People work beside this robot gripper, and its moving finger arms need a cover. Datum: tool axis on the underside of the gripper's bottom plate; x along the fingers' motion, depth downward, in mm.

- The plate spans x −50 to 56 and y ±46, with 16 mm chamfers at the +x corners. Nothing should stand out past it.
- M4 threads lie above the plate at (−39, ±35), (36, −33) and (36, 33).
- The finger arms sweep x ±37, y ±19.5 down to 9. Below that, two slim fingers go down to 60.
- At least the lowest 15 of the fingers stays free to grip bars.
- Light knocks; coolant drips must run out.
- No sharp edges, and little mass.
- 100 a year.

The guard is a skirt that follows the plate's outline and hangs 42 mm down, so 18 mm of the fingers stand out for the bar. It hides the wide finger arms, where a hand could be pinched.

Its top is a 3 mm flange with a 76 x 42 mm window. The arms pass through with 1 mm to spare at the ends of their stroke and 1.5 mm at the sides. Four 4.5 mm holes take the M4 screws, whose heads lie inside.

Walls of 2.5 mm are enough for knocks and keep it light. The lower rim is rounded by 1 mm inside and out, and the wall's upright edges by 2 mm: with no radius, the rim and the four outer edges at the chamfers would be sharp where hands come near. The bottom is fully open: coolant runs out, and the screws can be reached. The cost is that a hand can still reach in from below, so low gripping force has to protect it there.

At 100 a year a mould wouldn't pay. I print it in PA12 powder, then fill and paint it so that it wipes clean.

The model, in build123d:

```python
"""Finger guard. z points up, from 120 mm above the underside of the gripper's bottom plate: the guard's top is at z = -120."""

from functools import cache
from build123d import *

ADAPTER_H, BAR_T, LID_T, BODY_H, GUIDE_PLATE_T, GUARD_H = 40, 8, 8, 59, 5, 42
TOOL_X = (-50, 56)
TOOL_HALF = 46
TOOL_CHAMFER = 16
LID_Z = -ADAPTER_H - BAR_T
BODY_Z = LID_Z - LID_T
RACK_Z = BODY_Z - BODY_H
GUARD_SCREWS = ((-39, -35), (-39, 35), (36, -33), (36, 33))
CLEAR = {3: 3.4, 4: 4.5, 5: 5.5, 6: 6.6, 8: 9, 10: 11}


def outline(*corners, plane=Plane.XY):
    """A face through corners (x, y) or (x, y, radius)."""
    if sum(a[0] * b[1] - a[1] * b[0] for a, b in zip(corners, corners[1:] + corners[:1])) < 0:
        corners = corners[::-1]
    face = Face(Wire.make_polygon([c[:2] for c in corners]))
    for x, y, *radius in corners:
        if radius:
            face = face.fillet_2d(radius[0], [face.vertices().sort_by_distance((x, y, 0))[0]])
    return plane * face


def turned(*corners):
    """The half section of a round piece through corners (diameter, z) or (diameter, z, chamfer)."""
    points, plain = [], [Vector(c[0] / 2, c[1]) for c in corners]
    for k, corner in enumerate(corners):
        sides = (plain[k - 1], plain[(k + 1) % len(plain)])
        points += [plain[k] + (p - plain[k]).normalized() * corner[2] for p in sides] if len(corner) > 2 else [plain[k]]
    return outline(*[(p.X, p.Y) for p in points], plane=Plane.XZ)


def block(x, y, z, mode=Mode.ADD, radius=0):
    """A box between two x, two y and two z, with its upright edges rounded."""
    corners = [(x[i], y[k], radius)[:3 if radius else 2] for i, k in ((0, 0), (1, 0), (1, 1), (0, 1))]
    extrude(outline(*corners, plane=Plane.XY.offset(z[0])), z[1] - z[0], mode=mode)


def on(points, z=0.0, flip=False):
    """Places on a level face; flip: on one that looks down."""
    return [Location((x, y, z), (180 * flip, 0, 0)) for x, y in points]


def cut_round(places, *corners):
    tool = Solid.revolve(turned(*corners), 360, Axis.Z)
    add([place * tool for place in places], mode=Mode.SUBTRACT, clean=False)


def drill(places, diameter, depth, above=0):
    cut_round(places, (0, above), (diameter, above), (diameter, -depth), (0, -depth))


def tool_outline(z, inset=0.0):
    (x0, x1), y, c = (TOOL_X[0] + inset, TOOL_X[1] - inset), TOOL_HALF - inset, TOOL_CHAMFER - 0.6 * inset
    return outline((x0, -y, 2), (x1 - c, -y, 2), (x1, c - y, 2), (x1, y - c, 2), (x1 - c, y, 2), (x0, y, 2), plane=Plane.XY.offset(z))


@cache
def make_finger_guard():
    top = RACK_Z - GUIDE_PLATE_T
    with BuildPart() as guard:
        extrude(tool_outline(top - GUARD_H), GUARD_H)
        extrude(tool_outline(top - GUARD_H, 2.5), GUARD_H - 3, mode=Mode.SUBTRACT)
        fillet(guard.edges().group_by(Axis.Z)[0], 1)  # the lower rim, inside and out: hands come near it
        block((-38, 38), (-21, 21), (top - 3, top), Mode.SUBTRACT, 2)
        drill(on(GUARD_SCREWS, top), CLEAR[4], 3)
    return guard.part


result = make_finger_guard()
```
